The main earthing wire of a load center needs a larger terminal than the branch earths. It mounts on top of the aluminium earth bar.

- Bar: flat top 9.5 mm wide; it widens to 12.7 mm only some 7 mm lower down.
- Fixing: one M4 countersunk screw comes up through the bar and stands 4.5 mm proud of its top. Take its axis and the bar's top as datum.
- Wire: 4 to 2/0 AWG, lying along the bar, clamped from the front by the panel's standard M10 x 16 set screw.
- Along the bar there are 14 mm free on either side of the fixing.
- With only one small screw below, the terminal must not twist when the clamp is tightened.
- 100,000 a year, in a cheap product.

Twisting is the main risk, so the lug grips the bar by its shape. Two lips hang 2 mm below its seat, 9.7 mm apart, astride the 9.5 mm bar. They take the clamping torque, and the M4 screw only holds the lug down.

The lips run along the bar, in the direction of extrusion. The profile therefore comes out with its groove finished, and a 17 mm saw cut leaves only drilling and tapping.

The wire bore is 11.5 mm, for 2/0 strand of about 10.6 mm. It is centred 14.25 mm above the bar, which leaves a floor 8.5 mm thick. The fixing screw uses 4.5 mm of that and stays clear of the wire. The block is 17 mm wide, with 2.75 mm beside the bore, and 29 mm high, which gives the M10 screw 9 mm of thread.

Aluminium 6101-T6 matches the bar. Tin keeps both contact faces free of oxide.

CAD program (FreeCAD, mm):

```python
"""Ground lug."""

import FreeCAD as App
import Part
from FreeCAD import Vector

BAR_LAND = 9.5
LUG_WIDE, LUG_HIGH, LUG_BORE, LUG_BORE_Z = 17, 29, 11.5, 14.25  # for 4 to 2/0 AWG
LUG_LIP, LUG_GROOVE = 2, BAR_LAND + 0.2  # lips astride the bar keep a lug from turning

thread = 4

lug = Part.makeBox(LUG_WIDE, LUG_WIDE, LUG_HIGH + LUG_LIP, Vector(-LUG_WIDE / 2, -LUG_WIDE / 2, -LUG_LIP))
lug = lug.makeFillet(0.5, [e for e in lug.Edges if e.BoundBox.YLength > LUG_WIDE / 2])

groove = Part.makeBox(LUG_GROOVE, 2 * LUG_WIDE, 2 * LUG_LIP, Vector(-LUG_GROOVE / 2, -LUG_WIDE, -2 * LUG_LIP))

# The wire's bore along y, and the M10 thread down into it.
wire_bore = Part.makeCylinder(LUG_BORE / 2, 2 * LUG_WIDE, Vector(0, -LUG_WIDE, LUG_BORE_Z), Vector(0, 1, 0))
screw_bore = Part.makeCylinder(10 / 2, LUG_HIGH, Vector(0, 0, LUG_BORE_Z))

# The mounting screw's hole, up through the floor into the wire's bore.
hole = Part.makeCylinder(thread / 2, LUG_BORE_Z + LUG_LIP, Vector(0, 0, -LUG_LIP))

for tool in (groove, wire_bore, screw_bore, hole):
    lug = lug.cut(tool)

result = lug
Part.show(result)
```
